- What it does: lines a panel hole, guides a push button and keeps it from coming out at the front.
- Datum: panel's front face, on the button's axis.
- Panel: 1 mm steel with 0.07 mm of paint on each face and a 22 mm hole. The bezel goes in from the front, without tools.
- Button: 18.5 mm in diameter, entered from behind, with 2.5 mm of travel. Its edge stands 3.2 mm proud. A 21.5 mm rim at its back begins 12.7 mm behind the face when the button is out; the switch must be able to push it fully out.
- Room on the face: a 3 mm lamp, centred 23 mm from the axis.
- Load: finger pressure on the button, up to 4 N, often off centre.
- Environment: laboratory bench, wiped with ethanol.
- Make 1,500 a year.

A snap-in ABS moulding needs no nut or glue. Its 21.7 mm barrel fits the hole with 0.15 mm all round. A 29 mm flange, 3 mm high, covers the cut edge.

The bore widens from 19.1 to 19.4 mm for draft and guides the button over 15 mm. The barrel ends 12 mm behind the face. The button's rim can't pass it, yet keeps 0.7 mm of play, so the switch can come right out.

Two catches, 5 mm wide, are cut free in the barrel and rooted near its back end. Their hooks reach 0.45 mm past the hole's edge, 1.25 mm behind the face, which leaves room for the paint. Bending 0.45 mm over 9 mm strains them by about 1%. Two side cores in the mould form the hooks.

The part in build123d (millimetres):

```python
"""Bezel."""

from build123d import *

DOWN = (Align.CENTER, Align.CENTER, Align.MAX)
SHEET = 1
CONTROL_HOLE = 22
BEZEL_D = 29
BEZEL_H = 3
BEZEL_L = 12
BUTTON_D = 18.5
CATCH_W, CATCH_L, CATCH_SLOT, BARB, LEDGE = 5, 10.5, 1.2, 0.45, SHEET + 0.25  # the ledge leaves room for the sheet's coat


def turned(*points):
    """The body of a half section (r, z) about z."""
    with BuildPart() as body:
        with BuildSketch(Plane.XZ):
            Polygon(*points, align=None)
        revolve()
    return body.part


def bezel_bore():
    r = BUTTON_D / 2 + 0.3
    return turned((0, BEZEL_H), (r, BEZEL_H), (r + 0.14, -BEZEL_L), (0, -BEZEL_L))


r, barrel = BEZEL_D / 2, CONTROL_HOLE / 2 - 0.15
with BuildPart() as bezel:
    with BuildSketch(Plane.XZ) as section:
        Polygon((0, BEZEL_H), (r - 3, BEZEL_H), (r - 0.1, 1.2), (r, 0), (barrel, 0), (barrel - 0.11, -BEZEL_L), (0, -BEZEL_L), align=None)
        fillet([v for v in section.vertices() if v.X > barrel and v.Y > 0], 1.5)
    revolve()
    Box(BEZEL_D, CATCH_W + 2 * CATCH_SLOT, CATCH_L, align=DOWN, mode=Mode.SUBTRACT)
    with BuildPart():  # two catches spring out behind the sheet
        tip = CONTROL_HOLE / 2 + BARB
        add(turned((0, -CATCH_L), (barrel - 0.1, -CATCH_L), (barrel - 0.04, -4), (tip, -LEDGE - 0.4), (tip, -LEDGE), (0, -LEDGE)))
        Box(BEZEL_D, CATCH_W, CATCH_L, align=DOWN, mode=Mode.INTERSECT)
    add(bezel_bore(), mode=Mode.SUBTRACT)

result = bezel.part
```
